- When new wire is threaded, its tip leaves a pair of feed rollers unsupported. This part must catch it and lead it on.
- Datum: the rollers' centre, along the wire, forward positive.
- It sits in a brass head that spins at up to 8,800 rpm, in a 6 mm bore open at the head's front face, +17 mm.
- Cross holes for the roller carriers take up everything to +7 mm.
- A fixed outlet with a 4.5 mm mouth begins at +19 mm.
- Wire: steel, 0.8 to 1.6 mm, up to 22 m/min, rubbing as the head whirls round it.
- It must not work loose.
- 60 a year, and crews may replace it.

The wire wears whatever guides it, so the guide is a separate piece in stainless 303, harder than the brass head, and can be replaced alone.

It should start as near the rollers as possible. The carriers' holes end at 7 mm, so its mouth lies at 7.5 mm. There it opens to 5 mm, and a 60° cone narrows to the bore in 2.4 mm. A bent tip still finds its way in.

The bore is 2.2 mm: free on 1.6 mm wire, yet it aims the tip well inside the outlet's 4.5 mm mouth. Left sharp, the bore's front edge would shave the wire that rubs on it as the head whirls, so it is rounded to a 0.5 mm radius and polished. That opens the bore to 3.2 mm at the face, still inside the outlet's mouth.

The outside is 6.03 mm, a press fit in the 6 mm bore. An 8 mm collar, 1.5 mm thick, stops it at the head's face and ends 0.5 mm short of the fixed outlet. All of it is turned, drilled and coned from bar.

CAD program (CadQuery, mm):

```python
"""Exit guide."""

from math import radians, tan
import cadquery as cq

HEAD_Z = (97, 156)
GUIDE_BORE = 2.2
GUIDE_CONE = 60
EXIT_D, EXIT_TIGHT, EXIT_MOUTH, EXIT_Z, EXIT_COLLAR = 6, 0.03, 5, 146.5, (8, 1.5)
EXIT_ROUND = 0.5  # the bore's front edge, polished, so that it doesn't shave the wire


def funnel(mouth):
    """The length of a cone that leads the wire into a guide's bore."""
    return (mouth - GUIDE_BORE) / 2 / tan(radians(GUIDE_CONE / 2))


def make_exit_guide():
    """Catches the wire's tip just past the rollers. z runs forward along the wire, with the rollers' centre at z = 139."""
    end = HEAD_Z[1] + EXIT_COLLAR[1]
    edge = 0.3
    body, collar, bore = (EXIT_D + EXIT_TIGHT) / 2, EXIT_COLLAR[0] / 2, GUIDE_BORE / 2
    return (
        cq.Workplane("XZ")
        .polyline([
            (body - edge, EXIT_Z),
            (body, EXIT_Z + edge),
            (body, HEAD_Z[1]),
            (collar - edge, HEAD_Z[1]),
            (collar, HEAD_Z[1] + edge),
            (collar, end - edge),
            (collar - edge, end),
            (bore, end),
            (bore, EXIT_Z + funnel(EXIT_MOUTH)),
            (EXIT_MOUTH / 2, EXIT_Z),
        ])
        .close()
        .revolve(360, (0, 0), (0, 1))
        .faces(">Z")
        .edges(cq.selectors.RadiusNthSelector(0))
        .fillet(EXIT_ROUND)
    )


result = make_exit_guide()
```
